This lid seals a robotic mower's front tub and carries the arm to its rear body, with 40 Nm of pitching; x runs forward from the front axle, y left, z up from the lawn. The tub's rim, with a 4 mm cord, lies at z 168 through (-216, ±48), (-186, ±104), (-62, ±165), (58, ±165), (150, ±78); at z 236 sit the arm's M6 bolts (-162, ±80), (-108, ±80) and the console (-116, ±44), (-14, 0), whose floor, underside z 259.5, needs backing at (-155, ±56). It also takes 16 mm sockets at (-189, 20), (-189, -6), (-56, 76), a 12 mm switch at (-187, -36), a vent at (96, -56), a key board below at (-136, ±29), (-96, ±29), z 221, a sensor board at (110, ±9.5), z 179, and must keep gears on shafts at (16, 0), (41, 0), ending at z 210; 8,000 a year, in rain.

The lid is structure as well as seal, so I mould it in PA6-GF30 with 3 mm walls and 1.5 mm inside radii. Its outer part is a low deck at z 188; the middle rises to a dome at 226, over the gears and the key board.

Twelve screws round the flange squeeze the cord, and a lip reaches 2.5 mm into the tub to locate it. The arm's 40 Nm over 54 mm between bolt rows is about 370 N a bolt. Each bolt gets a brass insert in a 12 mm deep blind hole, so no water gets in, and a sloping gusset below leads the load into the dome's side wall.

Two ribs on top end 0.1 mm under the console's floor and back it. One rib inside ends 0.8 mm above the gear shafts, so the gears can't climb off. Bosses, ribs and holes all point along z, so the mould needs no slides.

The model, in CadQuery:

```python
"""Front lid. Gussets lead the arm's load into the wall, two ribs back the stop button, and one keeps the height gears on their shafts."""

import math
import cadquery as cq

DISC_X = -30
WALL = 3
ROOT = WALL / 2  # radius of an inside corner between walls
DRAFT = 1
PILOT_S = 2.3
PILOT_M = 3.3
FREE_M = 4.6


def tan(degrees):
    return math.tan(math.radians(degrees))


def both(points):
    """The points and their mirror images in the middle plane; of half an outline, the whole."""
    return [*points, *((p[0], -p[1], *p[2:]) for p in reversed(points))]


def outline(points, grow=0):
    """Corners (u, v) or (u, v, radius) of a rounded polygon, moved outward by grow."""
    corners = [cq.Vector(p[0], p[1], 0) for p in points]
    turn = math.copysign(1, sum(a.cross(b).z for a, b in zip(corners, corners[1:] + corners[:1])))
    grown = []
    for k, p in enumerate(points):
        a = (corners[k] - corners[k - 1]).normalized()
        b = (corners[(k + 1) % len(points)] - corners[k]).normalized()
        c = corners[k] + cq.Vector(a.y + b.y, -a.x - b.x, 0) * (turn * grow / (1 + a.dot(b)))
        r = p[2] if len(p) > 2 else 0
        grown.append((c.x, c.y, r and max(r + grow * math.copysign(1, a.cross(b).z * turn), 0.3)))
    return grown


def wire(points, height, plane="XY", grow=0):
    """A rounded polygon. A radius too large for its corner runs to the middle of the shorter side."""
    points = outline(points, grow)
    corners = [cq.Vector(u, v, 0) for u, v, _ in points]
    path = cq.Workplane(plane).workplane(offset=height)
    for k, (c, (_, _, r)) in enumerate(zip(corners, points)):
        a, b = corners[k - 1] - c, corners[(k + 1) % len(corners)] - c
        half = a.getAngle(b) / 2
        r = min(r, 0.48 * min(a.Length, b.Length) * math.tan(half))
        a, b = a.normalized(), b.normalized()
        first = c + a * (r / math.tan(half))
        path = path.lineTo(first.x, first.y) if k else path.moveTo(first.x, first.y)
        if r:
            middle = c + (a + b).normalized() * (r / math.sin(half) - r)
            last = c + b * (r / math.tan(half))
            path = path.threePointArc((middle.x, middle.y), (last.x, last.y))
    return path.close()


def prism(points, start, end, plane="XY", grow=0, draft=0):
    """A rounded polygon on a plane, extruded from start to end along its normal; with draft it narrows toward end."""
    first = wire(points, start, plane, grow)
    if not draft:
        return first.extrude(end - start)
    last = wire(points, end, plane, grow - abs(end - start) * tan(draft))
    return cq.Workplane(obj=cq.Solid.makeLoft([first.val(), last.val()], True))


def rect(u0, u1, v0, v1):
    return [(u0, v0), (u1, v0), (u1, v1), (u0, v1)]


def pin(points, start, end, d, draft=DRAFT):
    """A round boss or core pin at each point, d across at start, that narrows toward end."""
    length = abs(end - start)
    up = 1 if end > start else -1
    cone = cq.Solid.makeCone(d / 2, d / 2 - length * tan(draft), length, cq.Vector(0, 0, start), cq.Vector(0, 0, up))
    return cq.Workplane("XY").pushPoints(points).eachpoint(lambda loc: cone.moved(loc))


def boss(points, start, end, d, draft=DRAFT):
    """The same, given by its size at the free end."""
    return pin(points, start, end, d + 2 * abs(end - start) * tan(draft), draft)


def rims(part, z):
    """The closed lines of edges that lie at a height, longest first."""
    level = part.faces("|Z").filter(lambda f: abs(f.Center().z - z) < 0.01).val()
    return [level.outerWire(), *level.innerWires()]


FRONT = "YZ"  # sketches in y, z; offsets run forward
FRONT_JOINT = 168
FRONT_MAGNET = (104, 0)
FOOT_Z = 236
FOOT_Y = 80
ARM_BOLTS = both([(-162, FOOT_Y), (-108, FOOT_Y)])
DOME_TOP, CONSOLE_FLOOR, CONSOLE_WALL = 226, 262, 2.5  # dome: the front lid's top
CONSOLE_SCREWS = both([(-116, 44)]) + [(-14, 0)]
STOP_X = -155
KEYPAD_Z = DOME_TOP - WALL - 2
KEYPAD_SCREWS = both([(-136, 29), (-96, 29)])
FRONT_TUB = both([(-216, 48, 20), (-186, 104, 30), (-62, 165, 30), (58, 165, 30), (150, 78, 24)])
TUB_DRAFT = 1.5
RIM = 7.6
FRONT_DECK = 188
DECK_EDGE = 2.4
FRONT_DOME = both([(-208, 45, 16), (-181, 95, 20), (14, 95, 20), (64, 40, 20)])
HALL_HOLES = [(0, -9.5), (0, 9.5)]
HALL_SENSOR = 6
HALL_BOSS = 6.2
SOCKET_HOLE, SWITCH_HOLE, VENT_HOLE = 16.3, 12.3, 16
LOOM_SOCKET, POD_SOCKET, SHELL_SOCKET = (-189, 20, DOME_TOP), (-189, -6, DOME_TOP), (-56, 76, DOME_TOP)
MAIN_SWITCH, FRONT_VENT = (-187, -36, DOME_TOP), (96, -56, FRONT_DECK)


def rim_screws(plan, places):
    """Places on the left half of a tub's rim, each given by its side and its share of that side."""
    edge = outline(plan, RIM + 3.4)
    spots = [tuple(a + t * (b - a) for a, b in zip(edge[k - 1][:2], edge[k][:2])) for k, t in places]
    return [(round(x, 1), round(s * y, 1)) for x, y in spots for s in ((1,) if abs(y) < 1 else (1, -1))]


FRONT_LID_SCREWS = rim_screws(FRONT_TUB, [(0, 0.5), (1, 0.45), (2, 0.42), (3, 0.14), (3, 0.87), (4, 0.75), (5, 0.5)])


def lid_shell(plan, joint, screws, deck, dome, dome_top, sensor, holes):
    """Flange, locating lip, deck and dome, with bosses for a Hall board and holes for sockets and vent."""
    hall = [(sensor[0] + HALL_SENSOR + x, sensor[1] + y) for x, y in HALL_HOLES]

    lid = (
        prism(plan, joint, joint + WALL, grow=RIM, draft=TUB_DRAFT)
        .union(prism(plan, joint + 1, deck, grow=-3.3, draft=TUB_DRAFT))
        .union(prism(dome, deck - 1, dome_top, draft=2))
    )
    lid = lid.edges(">Z").fillet(4)
    lid = lid.newObject(rims(lid, deck)[0].Edges()).fillet(DECK_EDGE)
    lid = lid.newObject(rims(lid, deck)[1].Edges() + rims(lid, joint + WALL)[1].Edges()).fillet(ROOT)
    lid = lid.union(prism(plan, joint + 1, joint - 2.5, grow=-3.4, draft=4)).union(pin(screws, joint, joint + WALL, 10))

    room = prism(plan, joint - 3, deck - WALL, grow=-6, draft=TUB_DRAFT).union(
        prism(dome, deck - 4, dome_top - WALL, grow=-2.9, draft=2)
    )
    room = room.newObject(rims(room, deck - WALL)[1].Edges()).fillet(DECK_EDGE)
    room = room.newObject(rims(room, deck - WALL)[0].Edges() + room.edges(">Z").vals()).fillet(ROOT)

    lid = (
        lid.cut(room)
        .union(boss(hall, deck - 2, deck - WALL - HALL_BOSS, 6))
        .cut(pin(screws, joint + 4, joint - 1, FREE_M + 0.1, 0.5))
        .cut(pin(hall, deck - WALL - HALL_BOSS - 1, deck - 2.2, PILOT_S + 0.1, 0.5))
    )
    for (x, y, z), d in holes:
        lid = lid.cut(pin([(x, y)], z + 1, z - 4, d, 0.5))
    return lid


SCREW_X = 46
MODULE, PINION_TEETH, GEAR_TEETH, GEAR_Z = 1, 17, 33, 203
HEIGHT_MOTOR_X = SCREW_X + MODULE * (PINION_TEETH + GEAR_TEETH) / 2
SCREW_END = GEAR_Z + 7

under = DOME_TOP - 2
slope = prism(
    [(FOOT_Y - 7, under + 1), (FOOT_Y - 7, under - 3), (FOOT_Y + 14, under - 23), (FOOT_Y + 14, under + 1)],
    -200, 0, FRONT,
)
gussets = [
    prism(rect(x - 1.3, x + 1.3, FOOT_Y - 5, FOOT_Y + 12.8), under, under - 24, draft=0.7).intersect(slope)
    for x, _ in ARM_BOLTS[:2]
]
backing = prism(rect(STOP_X - 10, STOP_X + 10, 54.5, 57.5), under, CONSOLE_FLOOR - CONSOLE_WALL - 0.1, draft=0.8)
holes = [
    *((at, SOCKET_HOLE) for at in (LOOM_SOCKET, POD_SOCKET, SHELL_SOCKET)),
    (MAIN_SWITCH, SWITCH_HOLE),
    (FRONT_VENT, VENT_HOLE),
]

lid = lid_shell(FRONT_TUB, FRONT_JOINT, FRONT_LID_SCREWS, FRONT_DECK, FRONT_DOME, DOME_TOP, FRONT_MAGNET, holes)
lid = (
    lid.union(boss(ARM_BOLTS, DOME_TOP - 1, FOOT_Z, 13.6))
    .union(boss(CONSOLE_SCREWS, DOME_TOP - 1, DOME_TOP + 10, 8.4))
    .union(boss(ARM_BOLTS, under, DOME_TOP - 5, 12))
)
for rib in (*gussets, backing):
    lid = lid.union(rib.mirror("XZ", union=True))
lid = lid.union(
    prism(rect(DISC_X + SCREW_X - 6, DISC_X + HEIGHT_MOTOR_X + 6, -1.3, 1.3), under, SCREW_END + 0.8, draft=1)
)
for z in (KEYPAD_Z, KEYPAD_Z + 9):
    lid = lid.union(boss(KEYPAD_SCREWS, under, z, 6.4))

bolt_holes = cq.Workplane("XY", origin=(0, 0, FOOT_Z + 1)).pushPoints(ARM_BOLTS).circle(7 / 2).extrude(-13)
lid = (
    lid.cut(bolt_holes)
    .cut(pin(CONSOLE_SCREWS, DOME_TOP + 11, DOME_TOP - 1.2, PILOT_M + 0.1, 0.5))
    .cut(pin(KEYPAD_SCREWS, KEYPAD_Z - 1, KEYPAD_Z + 7, PILOT_S + 0.1, 0.5))
)

result = lid
```
